Spent culture liquid enters a collecting bottle through this fitting in the lid, from a silicone hose of 3 mm bore; hose of 5 mm bore must fit too. With the port's outer face as zero, the lid is 4 mm thick and has a 13.5 mm hole, a recess 17 mm across and 1.2 mm deep for an O-ring 13 x 1.5, and a G1/4 nut 5 mm high on its inside, which is put on from below; under that, a PTFE tube of 8 mm bore hangs from the fitting, starting 12 mm down. Pushing the hose on takes about 18 N, which may come sideways at the very tip. The yearly number is 3,000, the clear bore at least 1.5 mm, and everything is steamed at 121 °C.

The slim barb decides the material. Behind its 3.9 mm crest it is 3.5 mm thick with a 1.9 mm bore, 7 mm from the tip. A sideways 18 N gives 18 × 7 / 3.8 mm³ = 33 MPa, about where unfilled PP yields. PPS-GF40 has ample reserve for knocks, and bears the steam.

A second step, with a 5.8 mm crest, takes the wider hose. Below, two 8.8 mm barbs hold the PTFE tube. They are slimmer than the G1/4 thread, so the nut passes over them.

An 18 mm hexagon covers the O-ring's recess and takes a spanner. The first 2.5 mm under it is plain: the slides that mould the thread stop there, so their split line doesn't reach the sealing face.

The part is injection moulded, with two more slides round the upper barb. The bore narrows all the way up, from 5.8 to 1.7 mm, so a single core pin forms it and pulls out below.

The part in FreeCAD (millimetres):

```python
"""Inlet nozzle."""

import math

import FreeCAD as App
import Part
from FreeCAD import Vector

DRAFT = 1                                                   # degrees, on moulded walls
G14 = (13.16, 1.337)
G14_R = G14[0] / 2
G14_L = 12
HEX = 18
BARB_3 = 3.9
BARB_8 = 8.8
NIPPLE_D = 8.3
HEAD_H = 6
INLET_L = 29
INLET_TAIL = 25


def turned(*points):
    """Revolves the outline (radius, height) about Z."""
    outline = [Vector(r, 0, z) for r, z in points]
    face = Part.Face(Part.makePolygon(outline + outline[:1]))
    return face.revolve(Vector(0, 0, 0), Vector(0, 0, 1), 360)


def hexagon(z0, z1):
    corner = 1
    centre_r = (HEX / 2 - corner) / math.cos(math.radians(30))
    inset = (z1 - z0) * math.tan(math.radians(DRAFT))
    flats = []
    for z, radius in ((z0, corner), (z1, corner - inset)):
        arcs = []
        for angle in range(0, 360, 60):
            a = math.radians(angle)
            centre = Vector(centre_r * math.cos(a), centre_r * math.sin(a), z)
            arcs.append(Part.makeCircle(radius, centre, Vector(0, 0, 1), angle - 30, angle + 30))
        edges = []
        for arc, following in zip(arcs, arcs[1:] + arcs[:1]):
            edges += [arc, Part.makeLine(arc.Vertexes[-1].Point, following.Vertexes[0].Point)]
        flats.append(Part.Wire(edges))
    return Part.makeLoft(flats, True, True)


def nipple(tip, shoulder):
    """The outline of a barbed nipple for the PTFE tube, pointing down"""
    root, crest = NIPPLE_D / 2, BARB_8 / 2
    return [(0, tip), (root - 0.4, tip), (crest, tip + 2.5), (root - 0.1, tip + 2.5), (crest, tip + 5), (root, tip + 5), (root, shoulder)]


# stepped barb DN 3/5 on G1/4; glass-filled, so that the slim barb bears a knock
nozzle = turned(*nipple(-INLET_TAIL, -G14_L), (G14_R, -G14_L), (G14_R, 0), (3.2, 0), (3.2, HEAD_H), (3.05, HEAD_H + 1.2), (2.7, HEAD_H + 2),
                (2.7, 14), (2.9, 14), (2.8, 17), (2, 19), (BARB_3 / 2 - 0.2, 22), (BARB_3 / 2, 22), (BARB_3 / 2 - 0.05, INLET_L - 3), (1.65, INLET_L), (0, INLET_L))
nozzle = nozzle.fuse(hexagon(0, HEAD_H)).removeSplitter()
nozzle = nozzle.cut(turned((0, -INLET_TAIL), (2.9, -INLET_TAIL), (2.6, HEAD_H - 3), (1.25, HEAD_H - 1), (0.85, INLET_L), (0, INLET_L)))

result = nozzle.removeSplitter()
Part.show(result)
```
